A steel duct with live 0.4 kV bars runs from a switchboard toward a partition, and stops short of it. This part covers the joint, so that nobody in the aisle can reach in.

- Duct: 202 deep and 582 high outside, with corners of 4 mm radius. It ends 25 from the partition.
- The house's rear wall will stand 106 behind the duct's rear face. It is put up later.
- The board is already bolted down when this part is fitted. Until the rear wall is up, the duct can be reached both from the aisle and from behind.
- The bars stay at least 50 inside the duct's outer faces.
- No load beyond its own weight; fire sealant holds it to the duct. Indoors.
- Two a house, 80 a year.

Once the board stands, a closed ring 80 mm long cannot be brought in through a gap of 25. The collar is therefore a channel, open to the rear, which is pushed over the duct from the aisle.

Its front and its two legs lie on the duct's faces, and its inside radius of 4 mm follows the duct's corners. Of the 80 mm length, 25 bridge the gap and 55 lap the duct.

The legs run on past the duct and end 5 mm from the rear wall, whose panels so go up without touching the collar. That wall cannot take the place of the fourth side: behind the duct, 106 mm stay open toward the board. An arm reaching round the duct can enter there, and without a fourth side fingers could pass on through the gap of 25 to the live bars. The fourth side therefore has to be a back plate, a piece of its own that is asked of the board's designer: of the same sheet, 80 wide and 581 high, it lies on the duct's rear face and bridges the gap as the collar does. It has 0.5 mm of play to each leg. The plate's upper and lower ends are folded 20 toward the wall, and two 4 mm blind rivets hold each to its leg. For these, the legs have holes of 4.1, which lie 13 behind the duct and 40 apart; the plate's folded ends need the same. The plate is fitted from behind, before the rear wall goes up. Without it, the collar does not keep people out.

Two folds in 2 mm sheet are enough for a cover that carries only itself. At 80 a year, laser and press brake need no tools of their own.

The model, in CadQuery:

```python
"""Duct collar. Once the board stands, it is pushed over the duct's end and against the partition; a back plate, riveted to its legs, closes its fourth side."""

import cadquery as cq

HALF_W = 1350
WALL = 75
IN_X = HALF_W - WALL
CASE_T = 2
LV_X = -590
MAIN_T = 16  # all bars in air are 100 x 16, and carry 1.44 A/mm2; the long ones are tapped M16
LONG_Y = 454
LINK_Y = LONG_Y + MAIN_T
LINK_X = LV_X - LINK_Y - MAIN_T / 2
LINK_WINDOW = 520
DUCT = (100, LINK_WINDOW / 2 + 30)
COLLAR_L = 80
RIVET_HOLE, RIVET_OFF, RIVET_X = 4.1, 13, (-20, 20)  # for the back plate's blind rivets of 4; RIVET_OFF: behind the duct


def block(y, z, rear, radius):
    """A block along X from -y to rear and from -z to z, with its two edges at -y rounded."""
    return (
        cq.Workplane("XY", origin=(0, -y, 0))
        .box(COLLAR_L, rear + y, 2 * z, centered=(True, False, True))
        .edges("|X and <Y")
        .fillet(radius)
    )


(y, z), rear = (size + CASE_T for size in DUCT), IN_X + LINK_X - 5
outside = block(y + CASE_T / 2, z + CASE_T / 2, rear, 3 * CASE_T)
inside = block(y - CASE_T / 2, z - CASE_T / 2, rear, 2 * CASE_T)
holes = (  # through both legs
    cq.Workplane("XY", origin=(0, y - CASE_T / 2 + RIVET_OFF, 0))
    .pushPoints([(x, 0) for x in RIVET_X])
    .circle(RIVET_HOLE / 2)
    .extrude(z + CASE_T, both=True)
)
collar = outside.cut(inside).cut(holes)

result = collar
```
